- Gripping surface for a robot fingertip that handles knobs, bottles and connectors, some with an oily film.
- Datum: end joint's axis; x toward the tip, y toward the back of the finger.
- Carrier: a rigid plastic fingertip, 16.4 mm wide, from y = -6.7 to 6.7 mm, with a domed nose ending at x = 25.6 mm. A recess can be sunk into its front and sides.
- The fingertip's fixing screw enters from the front at x = 11 mm, under this part, and must stay reachable for repair.
- An opposing thumb meets the fingertip on its side as well as its front.
- Load: 12 N pressing, plus friction.
- 200 a year; simple tooling only.

Oil rules out natural rubber, so the pad is NBR at 50 Shore A, pressed in a simple mould. It is a nearly even skin about 1.2 mm thick (1.1 mm toward the nose, 1.3 mm where the front turns into the sides) that follows the fingertip's curve, so the rubber cures evenly and the mould needs only a cavity and a core.

The pad wraps both sides up to y = -1.6 mm, because the thumb also presses from the side. It runs from x = 6.4 to 22.6 mm and covers the front and most of the curve toward the nose. The upper edge slopes down toward the tip and its corners are rounded, which leaves no sharp corner to lift.

It stands only 0.2 mm proud. The rest lies in the fingertip's recess, whose edge takes the sideways push that would otherwise peel the glue. The pad has no hole for the screw: it is held by contact adhesive and peels off when the screw has to be reached.

The part in CadQuery (millimetres):

```python
"""Tip pad."""

import math
import cadquery as cq

TIP_PAD, TIP_PAD_PROUD, TIP_PAD_T = [(6.4, -9), (6.4, -1.6, 1.5), (16, -1.6, 12), (22.6, -3.6, 1), (22.6, -9)], 0.2, 1.2
TIP_ROWS = [(2.4, -8.2, 8.2, -6.7, 6.7, 2.6, -0.8), (25.7, -8.2, 8.2, -6.7, 6.6, 2.4, -0.8)]


def section(x, y0, y1, z0, z1, n, mid):
    """A closed outline across X at x. n: 2 is an ellipse, 3 full, 8 nearly square."""
    y, edges = (y0 + y1) / 2, []
    full = 2 ** (-1 / n)
    k, more = min((full - 0.5) / 0.375, 1), max(full - 0.875, 0) / 0.078
    half = [(1, 0), (1, 0.6 * k + 0.3 * more), (0.7 + 0.3 * k, 0.3 + 0.6 * k + 0.1 * more)]
    poles = half + [p[::-1] for p in half[::-1]]
    for side, high, back in ((y1, z1, 0), (y0, z1, 1), (y0, z0, 0), (y1, z0, 1)):
        # rows stand high along +Y
        points = [cq.Vector(x, mid + (high - mid) * v, -(y + (side - y) * u)) for u, v in poles]
        edges.append(cq.Edge.makeBezier(points[::-1] if back else points))
    return cq.Wire.assembleEdges(edges)


def rounded(row, depth):
    """Rows that close an end over depth in a dome."""
    x, y0, y1, z0, z1, _, mid = row
    y, out = (y0 + y1) / 2, []
    for f in (0.1, 0.2, 0.3, 0.4, 0.5, 0.6, 0.7, 0.8, 0.87, 0.93, 0.97, 0.99, 0.998, 1):
        out.append((x + depth * (1 - (1 - f * f) ** 0.38), y + (y0 - y) * f, y + (y1 - y) * f, mid + (z0 - mid) * f, mid + (z1 - mid) * f, *row[5:]))
    return out


def even(rows, count):
    """Rows at even steps, on curves that pass through the given ones without overshooting."""
    steps = [math.hypot(b[0] - a[0], max(abs(v - u) for u, v in zip(a[1:5], b[1:5]))) for a, b in zip(rows, rows[1:])]
    rates = [[(v - u) / h for u, v in zip(a, b)] for a, b, h in zip(rows, rows[1:], steps)]
    slopes = [rates[0], *([2 * p * q / (p + q) if p * q > 0 else 0 for p, q in zip(a, b)] for a, b in zip(rates, rates[1:])), rates[-1]]
    starts, out = [sum(steps[:k]) for k in range(len(steps))], []
    for i in range(count):
        s = i * sum(steps) / (count - 1)
        k = sum(start <= s for start in starts) - 1
        t, h = (s - starts[k]) / steps[k], steps[k]
        out.append([(1 + 2 * t) * (1 - t) ** 2 * a + t * (1 - t) ** 2 * h * p + t * t * (3 - 2 * t) * b + t * t * (t - 1) * h * q
                    for a, b, p, q in zip(rows[k], rows[k + 1], slopes[k], slopes[k + 1])])
    return out


def tip_body(wall=0.0):
    """A smooth solid along X through the tip's rows, drawn in by wall; the open end of a room runs past the body's."""
    a, b = TIP_ROWS
    first, last = [
        (r[0], *(r[i] + wall * math.hypot(1, (b[i] - a[i]) / (b[0] - a[0])) * (1 if i % 2 else -1) for i in range(1, 5)), *r[5:])
        for r in TIP_ROWS
    ]
    first = (first[0] - 0.2 * (wall > 0), *first[1:])
    last = (last[0] - wall, *last[1:])
    rows = [first] + rounded(last, wall - 21)[::-1]
    return cq.Workplane(obj=cq.Solid.makeLoft([section(*r) for r in even(rows, 20)]))


def tip_pad_plan():
    plan = cq.Workplane("XY", origin=(0, 0, -10)).polyline([c[:2] for c in TIP_PAD]).close().extrude(20)
    for x, y, *radius in TIP_PAD:
        if radius:
            plan = plan.edges(cq.selectors.NearestToPointSelector((x, y, 0))).fillet(radius[0])
    return plan


def make_tip_pad():
    return (
        tip_body(-TIP_PAD_PROUD)
        .intersect(tip_pad_plan())
        .cut(tip_body(TIP_PAD_T - TIP_PAD_PROUD))
    )


result = make_tip_pad()
```
